A motor's cable lies on the flat top of the stator and leaves forward under a screwed-down cover. Design the lower jaw that grips it. Heights are from the cover's base, lengths forward from the cover's rear.

- Cable: 6.8 mm PVC jacket, its middle 6.8 mm high.
- The cover's upper jaw has two teeth, at 16 and 18.1 mm, reaching down to 9.4 mm high. Its screws supply the squeeze.
- The cover's front wall runs from 20.2 to 21.7 mm. Its opening for the cable is 7.95 mm wide at the base and narrows by 4° a side. The jaw must close it below the cable.
- Room: forward of the cover's ribs, which end at 14.5 mm; 13.3 mm wide between the screw bosses at 15 mm.
- Under the base, a notch 13.8 mm wide lies open behind the stator's end face, which stands at 17 mm.
- A pull on the cable must end in the stator, not in the soldered cores behind.
- 50,000 a year.

The pull acts forward, and the stator's end face stands square to it. So the jaw has a foot 2.5 mm deep that drops into the notch, 0.13 mm behind that face, and bears on it when the cable is tugged. No screw of its own is needed.

The body is 12.8 mm wide and 5 mm high, with a round bed of 3.5 mm radius for the cable. Two teeth at 17.05 and 19.15 mm stand between and beyond those of the upper jaw and rise to 4.2 mm. That leaves 5.2 mm for a 6.8 mm jacket, bent in a slight wave.

A tongue fills the front wall's opening below the cable with 0.25 mm of play a side. The bed flares at its mouth so that the jacket does not bend over an edge. It is moulded in PA6-GF30. The sides lean by 4°, which also leads the cover on.

The part in CadQuery (millimetres):

```python
"""Cable clamp. The lower jaw, in the cable cover's coordinates: it lies on the stack, and its tongue closes the front wall under the cable."""

import math
import cadquery as cq

REAR_LENGTH = 18
LEAD_IN = 0.5  # the bed's flare is twice as long and half as deep; the chamfer under the foot is half of it
HOOD_LENGTH = 21.7
HOOD_SETBACK = 1  # from the motor's rear face to the cable cover's rear; REAR_LENGTH runs from the same face to the stator's end face
HOOD_WALL = 1.5
CABLE_D = 6.8
CABLE_HOLE = CABLE_D + 0.2  # half in the cable cover and half in the clamp
CABLE_HEIGHT = 6.8  # above the cable cover's base
CLAMP_WIDTH, CLAMP_HEIGHT, CLAMP_FROM = 12.8, 5, 15  # the lower jaw; it begins so far from the cable cover's rear
CLAMP_FOOT = 2.5  # reaches into the notch and takes the cable's pull to the stack's end
CLAMP_PLAY = 0.25
CLAMP_DRAFT = 4  # degrees; it leads the cable cover on
GRIP_FROM, GRIP_PITCH, GRIP_TEETH = 16, 2.1, 2  # teeth on each jaw; the clamp's stand between the cable cover's
GRIP_ROOT, GRIP_TIP, GRIP_BITE = 1.1, 0.5, 0.8  # the cover screws squeeze the jacket from 6.8 to 5.2


def tan(degrees):
    return math.tan(math.radians(degrees))


OPENING_WIDTH = CABLE_HOLE + 2 * CABLE_HEIGHT * tan(CLAMP_DRAFT)  # the cable's opening in the front wall, at the base


def grip_teeth(first, root, tip):
    """A jaw's teeth across the cable, from the height of their roots to that of their tips."""
    tooth = (
        cq.Workplane("XY", origin=(0, 0, root))
        .rect(CABLE_D, GRIP_ROOT)
        .workplane(offset=tip - root)
        .rect(CABLE_D - GRIP_ROOT + GRIP_TIP, GRIP_TIP)
        .loft()
        .val()
    )
    return (
        cq.Workplane("XY")
        .pushPoints([(0, first + k * GRIP_PITCH) for k in range(GRIP_TEETH)])
        .eachpoint(lambda loc: tooth.moved(loc))
    )


bed = CABLE_HEIGHT - CABLE_HOLE / 2
shoulder = HOOD_LENGTH - HOOD_WALL - CLAMP_PLAY
body_x, tongue_x = CLAMP_WIDTH / 2, OPENING_WIDTH / 2 - CLAMP_PLAY

clamp = (
    cq.Workplane("XY")
    .polyline([
        (-body_x, CLAMP_FROM),
        (body_x, CLAMP_FROM),
        (body_x, shoulder),
        (tongue_x, shoulder),
        (tongue_x, HOOD_LENGTH),
        (-tongue_x, HOOD_LENGTH),
        (-tongue_x, shoulder),
        (-body_x, shoulder),
    ])
    .close()
    .extrude(CLAMP_HEIGHT, taper=CLAMP_DRAFT)
)

# the cable's bed, which flares where the cable leaves
cable = (
    cq.Workplane("YZ")
    .polyline([
        (0, CABLE_HEIGHT),
        (0, bed),
        (HOOD_LENGTH - 2 * LEAD_IN, bed),
        (HOOD_LENGTH, bed - LEAD_IN / 2),
        (HOOD_LENGTH, CABLE_HEIGHT),
    ])
    .close()
    .revolve(360, (0, CABLE_HEIGHT), (1, CABLE_HEIGHT))
)
clamp = clamp.cut(cable)
clamp = clamp.union(grip_teeth(GRIP_FROM + GRIP_PITCH / 2, bed - 0.2, CABLE_HEIGHT - CABLE_D / 2 + GRIP_BITE))

foot_length = REAR_LENGTH - HOOD_SETBACK - CLAMP_FROM - CLAMP_PLAY / 2
foot = (
    cq.Workplane("XY")
    .center(0, CLAMP_FROM + foot_length / 2)
    .rect(CLAMP_WIDTH, foot_length)
    .extrude(-CLAMP_FOOT, taper=CLAMP_DRAFT)
)
clamp = clamp.union(foot).faces("<Z").edges().chamfer(LEAD_IN / 2)

result = clamp
```
